Please design the fixed body of a small air-driven slide, 1,500 a year. It is the cylinder, carries the guide rail and bolts to a machine by side, underside or rear.

Datum: base plane and front face. The 6 mm piston runs on an axis 14.5 mm up; its seal is 6.36 mm across when free. Covers with 6.9 mm spigots and 7.85 mm flanges close both ends. Their inner faces lie 11.2 and 34.3 mm back, and 8 mm bore circlips hold their outer faces at 1.6 and 39.4 mm. Air must reach both inner faces from M5 fittings at the rear. Each side has an M5 port to either face as well; plugs 4 mm long, sunk 1 mm, close these four.

The rail is 5 mm wide and runs 33 mm back from the front face, with its underside 28 mm up and two M2 screws 9 and 24 mm back. Its carriage is 12 mm wide, and a table passes 32.5 mm up. Two 4 mm round switches per side must sit flush. Neighbouring slides stand at 18 mm pitch. Pressure is 0.7 MPa, tested at 1.05.

Rail channel and switch grooves run the full length, so I extrude the section in 6063-T6, 16 mm wide, and saw it to 41 mm. The keyhole grooves, 4.2 mm round with a 3.5 mm mouth, would be slow to mill. The bore is machined and honed, then hard anodised as a running surface.

Each end steps from an 8 mm mouth to a 7 mm seat, then to the bore, over 30° cones. The seat is wider than the free seal, so the seal passes the air hole's edge without touching it. Between seat and switch groove 1.04 mm remains: 1.05·3.5/1.04 = 3.5 MPa at test pressure.

The upper rear port feeds the rear seat through a short gallery. The lower one feeds the front seat through a long gallery, drilled from both ends. The openings left by drilling have seats for pressed balls. The rail lies in a milled seat 1 mm deep, which keeps it parallel to the bore.

The part in CadQuery (millimetres):

```python
"""Body 6."""

import math
import cadquery as cq

BORES = (6, 10, 16)


def by_bore(*values):
    """One value for each of the 6, 10 and 16 mm slides."""
    return dict(zip(BORES, values))


PITCH = {1: 0.25, 1.2: 0.25, 1.4: 0.3, 2: 0.4, 2.5: 0.45, 3: 0.5, 4: 0.7, 5: 0.8}
TAP_DRILL = {2: 1.6, 2.5: 2.05, 3: 2.5, 4: 3.3, 5: 4.2}
THREAD_SINK = 1.2  # countersink at a thread's mouth, in diameters
CHIP_ROOM = 2  # drilled depth under a blind thread, in pitches
DRILL_POINT = 140
BREAK = 0.3  # chamfer on edges, and lead-in on mouths and spigots
FINE_BREAK = 0.15  # on edges beside a narrow bearing face
LEAD_ANGLE = 30  # of every step that a seal passes
BODY_L = by_bore(41, 45, 52)
BODY_W = by_bore(16, 20, 25)
BODY_H = by_bore(31.5, 38, 43.5)
AXIS_Z = by_bore(14.5, 16.5, 19)
WALL = by_bore(1.5, 1.2, 2)
CHANNEL_Z = by_bore(29, 34, 39)
CORNER_R = 0.4
SWITCH_D = 4.2  # keyhole groove for 4 mm round magnetic switches
SWITCH_MOUTH = 3.5
SWITCH_DEPTH = 4.8
SWITCH_LIP_R = 0.8
SWITCH_OFFSET = by_bore(4, 5, 6)
SIDE_M = by_bore(4, 5, 5)
SIDE_X = by_bore(-4, -5, -5)
SIDE_PITCH = by_bore(14, 14, 20)
MOUNT_Z = by_bore((5, 24), (5, 28), (5.5, 32.5))
SIDE_CBORE_D = by_bore(6, 7.5, 7.5)
SIDE_CBORE_DEPTH = by_bore(3.3, 4.4, 4.4)
FIX_M = by_bore(3, 4, 4)  # threads in the rear and the underside
FIX_DEPTH = by_bore(4.8, 6, 6)
REAR_ACROSS = by_bore(10.5, 13, 17)
BASE_ACROSS = by_bore(10, 13, 17)
BASE_X = by_bore((-10, -25), (-12, -27), (-12, -32))
PORT_M = 5  # M5 x 0.8 for push-in fittings
PORT_DEPTH = by_bore(5.5, 6, 6)  # at the rear, for a fitting's 4 mm of thread
PORT_Z = by_bore((5, 24), (5.5, 27), (6.5, 31.5))  # retract, extend
PORT_FROM_REAR = by_bore(10, 12, 12.5)
REAR_PORT_IN = by_bore(1.5, 0, 0)  # towards the bore: clear of the rear threads, and of the floor under the upper ball
REAR_SINK = 0.1  # the rear holes are only deburred, which leaves a flat of 7.7 or more for an M5 fitting's gasket
PLUG_L = by_bore(4, 5, 5)  # the narrowest body has room for a fitting's length of thread only
PLUG_SUNK = 1
GALLERY_D = by_bore(3, 3.3, 3.3)  # the lower gallery, from the front
REAR_GALLERY_D = by_bore(TAP_DRILL[PORT_M], 3.3, 3.3)  # from both rear ports
REAR_GALLERY_L = by_bore((10.5, 10.5), (25, 12.5), (29, 13.5))  # lower, upper
GALLERY_LAP = 1  # where the two drills of the lower gallery meet
LINK_D = by_bore(TAP_DRILL[PORT_M], TAP_DRILL[PORT_M], 2)  # from side port to side port, across a gallery
CROSS_D = by_bore(1.5, 2, 2)  # from the galleries to the covers' seats
CROSS_X = by_bore((-11.8, -34.3), (-13.4, -37), (-13.6, -42.6))  # front and rear
GALLERY_BALL = 4.5  # closes the front end of the lower gallery
GALLERY_BALL_X = by_bore(-8.5, -10, -10)  # behind the mounting hole that crosses it
CROSS_BALL = 2.5
CROSS_BALL_DEPTH = 1.4
BALL_GRIP = 0.05  # interference of a sealing ball
MOUTH_D = by_bore(8, 12, 17)
RING_EDGE = by_bore(0.8, 1.2, 1.5)
RING_GROOVE_D = by_bore(8.4, 12.5, 17.8)
RING_SLOT = by_bore(0.9, 1.1, 1.1)
SEAT_D = by_bore(7, 11, 16.5)  # of a cover; wider than the free piston seal, which so passes the cross hole untouched
SEAT_PAST = 0.3  # beyond the cross hole, where the lead-in to the bore begins
RAIL_W = by_bore(5, 7, 9)
RAIL_H = by_bore(4, 4.8, 5.5)
RAIL_L = by_bore(33, 39, 46)
RAIL_Z = by_bore(28, 33, 37.5)
SEAT_CHAMFER = by_bore(0.3, 0.5, 0.8)  # leads the rail into its seat
RAIL_PITCH = by_bore(15, 15, 20)
RAIL_CBORE = by_bore((3.5, 1), (4.2, 2.3), (6, 3.5))  # diameter, depth
RAIL_SCREW_L = by_bore(6, 6, 6)
GUIDE_M = by_bore(2, 2, 3)
GUIDE_PLAY = 0.1  # of the rail in its seat
FLANGE_L = 1  # up to the cone that stops the cover on its way in
COVER_SUNK = 0.2  # of a cover on its cone, below the ring's groove, which so stays free once both are coated
FLANGE_PLAY = 0.15


def lead(step):
    """Length of the lead-in over that step in diameter."""
    return step / 2 / math.tan(math.radians(LEAD_ANGLE))


PORT_X = {b: PORT_FROM_REAR[b] - BODY_L[b] for b in BORES}
SIDE_PORT_DEPTH = {b: PLUG_SUNK + PLUG_L[b] + 1.5 * PITCH[PORT_M] for b in BORES}
REAR_PORT_Z = {b: (PORT_Z[b][0] + REAR_PORT_IN[b], PORT_Z[b][1] - REAR_PORT_IN[b]) for b in BORES}
GALLERY_L = {b: BODY_L[b] - REAR_GALLERY_L[b][0] + GALLERY_LAP for b in BORES}
GROOVE_DEPTH = {b: RING_EDGE[b] + RING_SLOT[b] for b in BORES}
SHOULDER_DEPTH = {b: GROOVE_DEPTH[b] + COVER_SUNK + FLANGE_L - lead(FLANGE_PLAY) for b in BORES}
SEAT_DEPTH = {b: [depth + CROSS_D[b] / 2 + SEAT_PAST for depth in (-CROSS_X[b][0], BODY_L[b] + CROSS_X[b][1])] for b in BORES}  # front, rear
RAIL_SCREW_X = {b: [-(RAIL_L[b] + side * RAIL_PITCH[b]) / 2 for side in (-1, 1)] for b in BORES}
RAIL_GRIP = {b: RAIL_H[b] - RAIL_CBORE[b][1] for b in BORES}
RAIL_THREAD = {b: RAIL_SCREW_L[b] - RAIL_GRIP[b] + 2 * PITCH[GUIDE_M[b]] for b in BORES}


def hole(outline):
    """The room of a round hole that is sunk from z = 0, from its outline of (diameter, z)."""
    points = [(0, outline[0][1])] + [(d / 2, z) for d, z in outline]
    if points[-1][0]:
        points.append((0, points[-1][1]))
    return cq.Workplane("XZ").polyline(points).close().revolve(360, (0, 0, 0), (0, 1, 0))


def point_length(d):
    return d / 2 / math.tan(math.radians(DRILL_POINT / 2))


def drilled_depth(m, depth):
    return depth + CHIP_ROOM * PITCH[m]


def sunk(d, by=BREAK):
    """Outline of a hole's chamfered mouth."""
    return [(d + 2 * by, 0), (d, -by)]


def pointed(d, depth):
    """Outline of a drilled hole's end."""
    return [(d, -depth), (0, -depth - point_length(d))]


def thread_mouth(m):
    return sunk(m, (THREAD_SINK - 1) * m / 2)


def tapped(m, depth, drilled=None, sink=None):
    """The room of a thread with its countersink and its core hole."""
    mouth = sunk(m, sink) if sink else thread_mouth(m)
    return hole([*mouth, (m, -depth), (TAP_DRILL[m], -depth), *pointed(TAP_DRILL[m], drilled or drilled_depth(m, depth))])


def cut_facing(body, room, way, *points):
    """The body less that room at each of the points, with its mouth looking that way."""
    for point in points:
        body = body.cut(room.val().moved(cq.Location(cq.Plane(point, normal=way))))
    return body


def side_holes(b):
    """(x, z) of the three holes through the body's sides."""
    low, high = MOUNT_Z[b]
    return [(SIDE_X[b], low), (SIDE_X[b], high), (SIDE_X[b] - SIDE_PITCH[b], high)]


def base_holes(b):
    return [(x, side * BASE_ACROSS[b] / 2, 0) for x in BASE_X[b] for side in (-1, 1)]


def rear_holes(b):
    return [(-BODY_L[b], side * REAR_ACROSS[b] / 2, z) for z in MOUNT_Z[b] for side in (-1, 1)]


def rear_ports(b):
    return [(-BODY_L[b], 0, z) for z in REAR_PORT_Z[b]]


def extrusion(b):
    """The extruded section in (y, z): a channel on top and two switch grooves in each side."""
    half, rows = BODY_W[b] / 2, [AXIS_Z[b] + up * SWITCH_OFFSET[b] for up in (-1, 1)]
    centre = half - SWITCH_DEPTH + SWITCH_D / 2
    section = (
        cq.Sketch()
        .push([(0, BODY_H[b] / 2)])
        .rect(BODY_W[b], BODY_H[b])
        .reset()
        .push([(0, CHANNEL_Z[b] + BODY_H[b] / 2)])
        .rect(BODY_W[b] - 2 * WALL[b], BODY_H[b], mode="s")
        .reset()
        .push([(side * centre, z) for side in (-1, 1) for z in rows])
        .circle(SWITCH_D / 2, mode="s")
        .reset()
        .push([(side * half, z) for side in (-1, 1) for z in rows])
        .rect(2 * (half - centre), SWITCH_MOUTH, mode="s")
        .reset()
    )

    def is_corner(edge):
        return abs(edge.Center().y) > half - 0.01 or edge.Center().z > CHANNEL_Z[b] - 0.01

    def is_lip(edge):
        return abs(edge.Center().y) > centre and not is_corner(edge)

    return (
        cq.Workplane("YZ")
        .placeSketch(section)
        .extrude(-BODY_L[b])
        .edges("|X")
        .filter(is_lip)
        .fillet(SWITCH_LIP_R)
        .edges("|X")
        .filter(is_corner)
        .fillet(CORNER_R)
    )


def mouth_room(b, depth, sink):
    """One end of the bore: the mouth with its ring groove, a cone, the cover's seat to that depth, and the lead-in to the bore."""
    mouth, seat, shoulder = MOUTH_D[b], SEAT_D[b], SHOULDER_DEPTH[b]
    groove = [(mouth, -RING_EDGE[b]), (RING_GROOVE_D[b], -RING_EDGE[b]), (RING_GROOVE_D[b], -GROOVE_DEPTH[b]), (mouth, -GROOVE_DEPTH[b])]
    return hole([*sunk(mouth, sink), *groove, (mouth, -shoulder), (seat, -shoulder - lead(mouth - seat)), (seat, -depth), (b, -depth - lead(seat - b))])


def channel_chamfer(b, x, inward):
    """What the chamfer takes from the end of the top channel that lies at x."""
    outer, inner = [
        cq.Sketch()
        .push([(0, CHANNEL_Z[b] - wider + BODY_H[b] / 2)])
        .rect(BODY_W[b] - 2 * (WALL[b] - wider), BODY_H[b])
        .reset()
        .vertices()
        .fillet(CORNER_R + wider)
        .reset()
        for wider in (BREAK, 0)
    ]
    return (
        cq.Workplane("YZ", origin=(x, 0, 0))
        .placeSketch(outer, inner.moved(cq.Location((0, 0, inward * BREAK))))
        .loft()
    )


def ball_seat_depth(ball, centre):
    """Depth of the seat for a ball whose centre is pressed in that far."""
    return centre + 0.4 * ball


def side_port_drilled(b):
    """Depth of a side port's core hole, which goes to the middle unless a smaller hole does."""
    return drilled_depth(PORT_M, SIDE_PORT_DEPTH[b]) if LINK_D[b] < TAP_DRILL[PORT_M] else BODY_W[b] / 2


b = 6

length, half = BODY_L[b], BODY_W[b] / 2
envelope = (
    cq.Workplane("XY")
    .box(length, BODY_W[b], BODY_H[b])
    .translate((-length / 2, 0, BODY_H[b] / 2))
    .faces("|X")
    .edges()
    .chamfer(BREAK)
)
body = (
    extrusion(b)
    .intersect(envelope)
    .cut(channel_chamfer(b, 0, -1))
    .cut(channel_chamfer(b, -length, 1))
)

# Honed cylinder bore, with a mouth, a ring groove and a cover's seat at each end
body = body.cut(cq.Workplane("YZ").center(0, AXIS_Z[b]).circle(b / 2).extrude(-length))
for way, x, depth, sink in zip((1, -1), (0, -length), SEAT_DEPTH[b], (BREAK, FINE_BREAK)):
    body = cut_facing(body, mouth_room(b, depth, sink), (way, 0, 0), (x, 0, AXIS_Z[b]))

# Rail seat with its two threads
flank, c = (RAIL_W[b] + GUIDE_PLAY) / 2, SEAT_CHAMFER[b]
rail_seat = (
    cq.Workplane("YZ")
    .polyline([
        (-flank, RAIL_Z[b]),
        (flank, RAIL_Z[b]),
        (flank, CHANNEL_Z[b] - c),
        (flank + c, CHANNEL_Z[b]),
        (-flank - c, CHANNEL_Z[b]),
        (-flank, CHANNEL_Z[b] - c),
    ])
    .close()
    .extrude(-length)
)
body = body.cut(rail_seat)
body = cut_facing(body, tapped(GUIDE_M[b], RAIL_THREAD[b]), (0, 0, 1), *[(x, 0, RAIL_Z[b]) for x in RAIL_SCREW_X[b]])

# Mounting: counterbored through threads in the sides, and blind threads in the underside and the rear
cbore, floor = SIDE_CBORE_D[b], SIDE_CBORE_DEPTH[b]
thread = [(d, z - floor) for d, z in thread_mouth(SIDE_M[b])]
side_hole = hole([*sunk(cbore), (cbore, -floor), *thread, (SIDE_M[b], -half)])
for side in (-1, 1):
    body = cut_facing(body, side_hole, (0, side, 0), *[(x, side * half, z) for x, z in side_holes(b)])
body = cut_facing(body, tapped(FIX_M[b], FIX_DEPTH[b]), (0, 0, -1), *base_holes(b))
body = cut_facing(body, tapped(FIX_M[b], FIX_DEPTH[b], sink=REAR_SINK), (-1, 0, 0), *rear_holes(b))

# Six ports, the side ones drilled across into the two galleries
body = cut_facing(body, tapped(PORT_M, PORT_DEPTH[b], sink=REAR_SINK), (-1, 0, 0), *rear_ports(b))
side_port = tapped(PORT_M, SIDE_PORT_DEPTH[b], side_port_drilled(b))
for side in (-1, 1):
    body = cut_facing(body, side_port, (0, side, 0), *[(PORT_X[b], side * half, z) for z in PORT_Z[b]])
links = (
    cq.Workplane("XZ")
    .pushPoints([(PORT_X[b], z) for z in PORT_Z[b]])
    .circle(LINK_D[b] / 2)
    .extrude(half, both=True)
)
body = body.cut(links)

# Upper gallery, blind; lower gallery, drilled from both ends, with a ball's seat at the front
for port, depth in zip(rear_ports(b), REAR_GALLERY_L[b]):
    body = cut_facing(body, hole([(REAR_GALLERY_D[b], 0), *pointed(REAR_GALLERY_D[b], depth)]), (-1, 0, 0), port)
seat = GALLERY_BALL - BALL_GRIP
front = (0, 0, PORT_Z[b][0])
body = cut_facing(body, hole([(GALLERY_D[b], 0), *pointed(GALLERY_D[b], GALLERY_L[b])]), (1, 0, 0), front)
body = cut_facing(body, hole([*sunk(seat, FINE_BREAK), *pointed(seat, ball_seat_depth(GALLERY_BALL, -GALLERY_BALL_X[b]))]), (1, 0, 0), front)

# Cross holes from the galleries into the covers' seats, each with a ball's seat
seat = CROSS_BALL - BALL_GRIP
for way, x, z in zip((-1, 1), CROSS_X[b], (0, RAIL_Z[b])):
    body = cut_facing(body, hole([(CROSS_D[b], 0), (CROSS_D[b], -abs(z - AXIS_Z[b]))]), (0, 0, way), (x, 0, z))
    body = cut_facing(body, hole([*sunk(seat), *pointed(seat, ball_seat_depth(CROSS_BALL, CROSS_BALL_DEPTH))]), (0, 0, way), (x, 0, z))

result = body
```
